A water tray hooks into stepped slots in the steel side wall of our sharpener, and splashes come through them toward the mains wiring. Design a guard for the inside of the wall that sends this water down.

Each column has two slots, one above the other. Together they span heights 123 to 171 mm above the bench and are 16 mm wide. The tray's hooks reach 3.4 mm past the wall's inner face and must stay free. Beside one column a 12 mm round boss stands on the wall at height 131, its axis 24 mm from the column's centre line; keep clear of it. The wall is 2 mm steel, welded up before painting. There is no load beyond splashes. Two columns per machine make 8,000 guards a year.

Water must be caught without blocking the hooks, so the guard is a hood: closed at the top, open below. It is a 28 mm wide strip of 1.5 mm DC01 steel, laser cut and given two opposite bends, with no tool of its own.

The top 11 mm lies flat on the wall, above the slots, and is spot-welded there. The strip then slopes out and hangs 8 mm off the wall, which leaves 4.6 mm beyond the hooks. It ends at height 112, 11 mm below the lowest slot, so that water leaves below the opening. The width covers 6 mm to each side of the slots and still passes the boss with 4 mm to spare. It is powder coated with the housing.

The model, in FreeCAD:

```python
"""Splash plate."""

import math

import FreeCAD as App
import Part
from FreeCAD import Vector

SKIN_T = 1.5
SPLASH_W, SPLASH_GAP, SPLASH_FOOT, SPLASH_ZS = 28, 8, 12, (112, 192)

BEND_LOW = SPLASH_ZS[1] - SPLASH_FOOT - SPLASH_GAP
BEND_HIGH = SPLASH_ZS[1] - SPLASH_FOOT
MITRE = SKIN_T / 2 * math.tan(math.radians(45 / 2))  # corner shift of each skin at a 45 degree bend

# corners of the bends, on the inside and the outside of the sheet
INNER = [(SPLASH_GAP, BEND_LOW - MITRE), (SKIN_T, BEND_HIGH + MITRE)]
OUTER = [(SPLASH_GAP + SKIN_T, BEND_LOW + MITRE), (0, BEND_HIGH - MITRE)]

profile = [
    (SPLASH_GAP, SPLASH_ZS[0]),
    (SPLASH_GAP + SKIN_T, SPLASH_ZS[0]),
    OUTER[0],
    INNER[1],
    (SKIN_T, SPLASH_ZS[1]),
    (0, SPLASH_ZS[1]),
    OUTER[1],
    INNER[0],
]
points = [Vector(x, SPLASH_W / 2, z) for x, z in profile]
plate = Part.Face(Part.makePolygon(points + points[:1])).extrude(Vector(0, -SPLASH_W, 0))

for corners, radius in ((INNER, SKIN_T), (OUTER, 2 * SKIN_T)):
    for x, z in corners:
        corner = Vector(x, 0, z)
        edge = min(plate.Edges, key=lambda e: e.CenterOfMass.distanceToPoint(corner))
        plate = plate.makeFillet(radius, [edge])

result = plate
Part.show(result)
```
